Four of these carry a loaded cabinet of about 170 kg, and on an uneven floor two of them may take it all, some 840 N each. If one catches on a rug it also takes a 300 N sideways shove at the floor. The cabinet's 18 mm bottom board, whose underside is 211 mm above the floor, holds an M8 nut on the leg's axis, and the board's rim comes as near as 63 mm to that axis. Below goes a bought rubber foot, 20 mm across and 4 mm thick, with a 6.6 × 10 mm stem to push in. The legs are in full view, and 4,000 are needed a year.

The shove decides the shape. At the floor it has a 211 mm lever, and the head pries against the board at its rim. A 64 mm head gives 32 mm to resist with, so the bolt pulls 300 × 211/32 = 2.0 kN. A head as slim as the shaft would double that.

The leg is turned from beech with the grain along it, 207 mm long to allow for the foot. The shaft is 33 mm thick. At its top the shove bends it with 300 × 161/3,528 = 14 MPa, which is low for beech. From there a 60 mm radius flares out to the head, which ends in a 10 mm collar.

A 6 mm bore, 32 mm deep, takes an M8 hanger bolt with 30 mm in the wood. Its 22 mm of full thread bears about 3.6 MPa, and a pull test in end grain should confirm that. The foot's stem is squeezed into a 6 mm bore, 12 mm deep. The lower edge is rounded to 3 mm, and the leg is painted black.

The part in CadQuery (millimetres):

```python
"""Leg. Its lower end lies on z = 0, which is 4 mm above the floor."""

import math
import cadquery as cq

UNDERSIDE = 211
LEG_D, FLARE_R, LEG_EDGE = 33, 60, 3
LEG_HEAD_D, LEG_COLLAR = 64, 10
FOOT_H = 4
LEG_L = UNDERSIDE - FOOT_H
FLARE_H = math.sqrt(FLARE_R**2 - (FLARE_R - (LEG_HEAD_D - LEG_D) / 2) ** 2)
LEG_BORE = 6
STEM_L = 10
HANGER_IN = 30

neck, rim = (LEG_D / 2, LEG_L - LEG_COLLAR - FLARE_H), (LEG_HEAD_D / 2, LEG_L - LEG_COLLAR)

leg = (
    cq.Workplane("XZ")
    .moveTo(0, 0)
    .lineTo(LEG_D / 2, 0)
    .lineTo(*neck)
    .radiusArc(rim, FLARE_R)
    .lineTo(LEG_HEAD_D / 2, LEG_L)
    .lineTo(0, LEG_L)
    .close()
    .revolve(360, (0, 0, 0), (0, 1, 0))
    .faces("<Z")
    .edges()
    .fillet(LEG_EDGE)
)
leg = leg.faces("<Z").workplane(origin=(0, 0, 0)).hole(LEG_BORE, STEM_L + 2)
leg = leg.faces(">Z").workplane(origin=(0, 0, LEG_L)).hole(LEG_BORE, HANGER_IN + 2)

result = leg
```
